This rib holds the shape of a drone's outer wing where the chord is 257 mm, and passes about 37 N of lift at 3.8 g from the 1 mm skins to the spar. Taking distances forward of the aircraft's datum and heights above the chord plane, the section runs from +85 to -172 mm and is 15% thick; the 16 mm spar is at +14, 3 mm up; a foam strip fills the nose back to +71; four foam webs, 4 mm thick, cross at +33, -5, -48 and -98 and keep only their top 7 mm there; and a three-core servo lead passes at -62, 3 mm up. With heat the plastic skins grow along the carbon spar. The yearly need is 100.

With only 37 N to carry, the rib's work is to hold both skins at the right height. Laser-cut 3 mm birch plywood does that without tooling and gives the skins an edge to bond to.

The outline sits 0.15 mm inside the skins, is about 36 mm high, and stops behind the nose strip and 21 mm ahead of the trailing edge. The spar hole is 16.3 mm, so the rib can slide on the spar as the skins grow.

Four notches, 4.3 mm wide and about 7 mm deep, open at the top edge. The webs drop in from above, and rib and web each keep part of their height where they cross.

A slot 35 mm long and 11 mm high passes the servo lead. Round holes of 16 and 20 mm only save weight.

CAD program (build123d, mm):

```python
"""Middle rib."""

from build123d import *

SPAR_Z = 3  # axis of spars and booms above the chord plane
GLUE = 0.15  # bond line
TIP_X, KINK_X = 1981, 920
ROOT_LEAD, ROOT_TRAIL = 102, -204
TIP_LEAD, TIP_TRAIL = 50, -102
FOIL_ALONG = (0, 0.002, 0.25, 0.62, 1)  # poles of a section, as shares of its chord
WING_FOIL = {1: (0, 0.07, 0.145, 0.075, 0), -1: (0, 0.06, 0.093, 0.033, 0)}  # cambered, 15% thick
FOIL_INWARD = ((0.8, 0.85), (0.8, 0.3), (0.8, 1.5), (0, 1), (0, 0.85))  # how each pole moves aft and in for a wall of 1
SKIN = 1
PRINTED_EDGE = 0.5  # half the thickness of a printed trailing edge
RIB_T = 3
MID_RIB_X = 1255
WEB_T, WEB_BRIDGE = 4, 7
OUTER_WEB_Y = (33, -5, -48, -98)
STRIP_T, STRIP_W, STRIP_LIFT, STRIP_SQUEEZE = 8, 12, 0.4, 0.2  # foam strips behind the seams locate both skins and take their bond
SPAR_Y = 14
OUTER_TUBE = (16, 13)
CUT = Mode.SUBTRACT
Y = Vector(0, 1, 0)
Z = Vector(0, 0, 1)
FAR = 300


def span(middle, size):
    return middle - size / 2, middle + size / 2


def rounded(corners):
    """A face in the xy plane through corners (x, y, radius)."""
    face = Face(Wire.make_polygon([c[:2] for c in corners]))
    for x, y, radius in corners:
        if radius:
            face = face.fillet_2d(radius, [face.vertices().sort_by_distance((x, y, 0))[0]])
    return face if face.normal_at().Z > 0 else -face


def oblong(centre, size, radius):
    return [(centre[0] + a * size[0] / 2, centre[1] + b * size[1] / 2, radius) for a, b in ((1, 1), (1, -1), (-1, -1), (-1, 1))]


def divide(poles, t):
    """The poles of a Bezier curve before and after t."""
    before, after = [], []
    while poles:
        before, after = [*before, poles[0]], [poles[-1], *after]
        poles = [a + (b - a) * t for a, b in zip(poles, poles[1:])]
    return before, after


def point(poles, t):
    return divide(poles, t)[1][0]


def where(poles, way, value, low=0.0, high=1.0):
    """The t at which a curve reaches value along way."""
    rising = point(poles, high).dot(way) > point(poles, low).dot(way)
    for _ in range(30):
        middle = (low + high) / 2
        low, high = (middle, high) if (point(poles, middle).dot(way) < value) == rising else (low, middle)
    return low


def curve(poles):
    return Edge.make_line(*poles) if len(poles) == 2 else Edge.make_bezier(*poles)


def face_of(section):
    return Face(Wire([curve(side) for side in section]))


def wing_edges(x):
    """Leading and trailing edge at x."""
    share = max(x - KINK_X, 0) / (TIP_X - KINK_X)
    return ROOT_LEAD + (TIP_LEAD - ROOT_LEAD) * share, ROOT_TRAIL + (TIP_TRAIL - ROOT_TRAIL) * share


def foil(x, side, wall=0, edges=None, shape=WING_FOIL, nose=0, tail=0, depth=1, blunt=0):
    """The upper (1) or lower (-1) curve of a section, a wall inside the skin."""
    lead, trail = edges or wing_edges(x)
    chord, drawn, lift = lead - trail, (nose, nose, 0, 0, tail), (0, 0, 0, 0, blunt)
    return [Vector(x, lead - along * chord + out - wall * aft, side * (high * chord * depth + up - wall * inward))
            for along, high, (aft, inward), out, up in zip(FOIL_ALONG, shape[side], FOIL_INWARD, drawn, lift)]


def height(poles, y):
    return point(poles, where(poles, Y, y)).Z


def section(x, wall=0, back=None, **form):
    """A whole section. Inside a wall its nose is flat and it ends at back, or where the room runs out."""
    upper, lower = (foil(x, side, wall, blunt=0 if wall else PRINTED_EDGE, **form) for side in (1, -1))
    if not wall:
        return [upper, [upper[-1], lower[-1]], lower[::-1]]
    back = upper[-1].Y + 12 + 8 * wall if back is None else back
    upper, lower = (divide(poles, where(poles, Y, back))[0] for poles in (upper, lower))
    upper, lower = (divide(poles, where(poles, Z, side, 0, 0.2))[1] for poles, side in ((upper, 1), (lower, -1)))
    return [upper, [upper[-1], lower[-1]], lower[::-1], [lower[0], upper[0]]]


def lying(section):
    """A section across the wing, laid into the xy plane."""
    face = face_of([[Vector(p.Y, p.Z, 0) for p in side] for side in section])
    return face if face.normal_at().Z > 0 else -face


def camber(x, y, **form):
    return (height(foil(x, 1, **form), y) + height(foil(x, -1, **form), y)) / 2


def strip_front(upper, lift):
    """The point of an upper skin's inside that the seam strip's corner lies against."""
    return point(upper, where(upper, Z, lift + STRIP_T / 2 - STRIP_SQUEEZE, 0, 0.4))


def strip_back(x, **form):
    """Where a rib's nose ends, behind the seam strip."""
    return strip_front(foil(x, 1, SKIN, **form), 0 if form else STRIP_LIFT).Y - STRIP_W - GLUE


def notch_z(x, y):
    """Where a rib and a web are halved into each other."""
    return height(foil(x + RIB_T, 1, SKIN), y) - WEB_BRIDGE


def rib(x, holes, slots, back=None, webs=(), whole_nose=False, **form):
    """A plywood rib whose inboard face is at x. Holes are (y, z, diameter); slots are (y, y, width) on the camber line; it is notched for a web at each y."""
    with BuildPart() as plate:
        with BuildSketch():
            add(lying(section(x + RIB_T, SKIN + GLUE, back, **form)))
            for y, z, d in holes:
                with Locations((y, z)):
                    Circle(d / 2, mode=CUT)
            for front, rear, wide in slots:
                ends = [(y, camber(x, y, **form)) for y in (front, rear)]
                SlotCenterPoint(((front + rear) / 2, (ends[0][1] + ends[1][1]) / 2), ends[0], wide, mode=CUT)
            for y in webs:
                add(window(span(y, WEB_T + 2 * GLUE), (notch_z(x, y), FAR)), mode=CUT)
            if not whole_nose:
                add(window((strip_back(x + RIB_T, **form), FAR), (-FAR, FAR)), mode=CUT)
        extrude(amount=RIB_T)
    return plate.part


def spar_hole(tube, y=SPAR_Y, z=SPAR_Z):
    return y, z, tube[0] + 2 * GLUE


def window(x, y, radius=0):
    return rounded(oblong((sum(x) / 2, sum(y) / 2), (abs(x[1] - x[0]), abs(y[1] - y[0])), radius))


result = rib(MID_RIB_X, (spar_hole(OUTER_TUBE), (52, 4, 16), (-26, 4, 20)), ((-60, -84, 11),), webs=OUTER_WEB_Y)
```
